A machine bed 500 mm wide over its side plates stands on a concrete slab and has to be held down by M16 wedge anchors, set from above once the bed is in place. The drive on the bed can twist it about its long axis with 3900 Nm at its peak, and one support near the drive may have to take all of that. Three supports carry each bed, 150 a year, on a floor that gets wet with coolant.

The anchors have to be drilled and tightened beside the bed, so the foot is a flat plate that sticks out 100 mm on both sides: 700 x 150 x 16 mm, in S235. The holes are 620 mm apart, which leaves 60 mm from anchor to bed side for drill and spanner.

If one anchor holds the peak, it pulls with 3900 / 0.66 = 5.9 kN, as the foot tips over its far edge 660 mm away. That bends the overhang at the anchor with 5900 x 60 = 354 Nm. The far one bends more, as its edge presses on the slab with the same force 100 mm from the bed side: 5900 x 100 = 590 Nm. On 150 x 16 mm that makes 92 MPa, and S235 yields at 235.

There are four 18 mm holes, but two anchors on a diagonal suffice. The other pair is there for when the drill meets reinforcement.

The plate is laser-cut, with bevelled corners and edges broken by 0.5 mm, because people step round it. It is painted after welding.

CAD program (CadQuery, mm):

```python
"""Bed foot."""

import cadquery as cq

EDGE_BREAK = 0.5
BED_FOOT_T = 16
ANCHOR_HOLE = 18

BED_ANCHOR = (80, 620)
t = BED_FOOT_T

result = (
    cq.Workplane("XY")
    .box(150, 700, t, centered=(True, True, False))
    .edges("|Z")
    .chamfer(12)
    # Breaks cut edges on both faces of a plate: its whole outline.
    .faces("|Z")
    .edges()
    .chamfer(EDGE_BREAK)
    .faces(">Z")
    .workplane(origin=(0, 0, t))
    .rect(*BED_ANCHOR, forConstruction=True)
    .vertices()
    .hole(ANCHOR_HOLE)
)
```
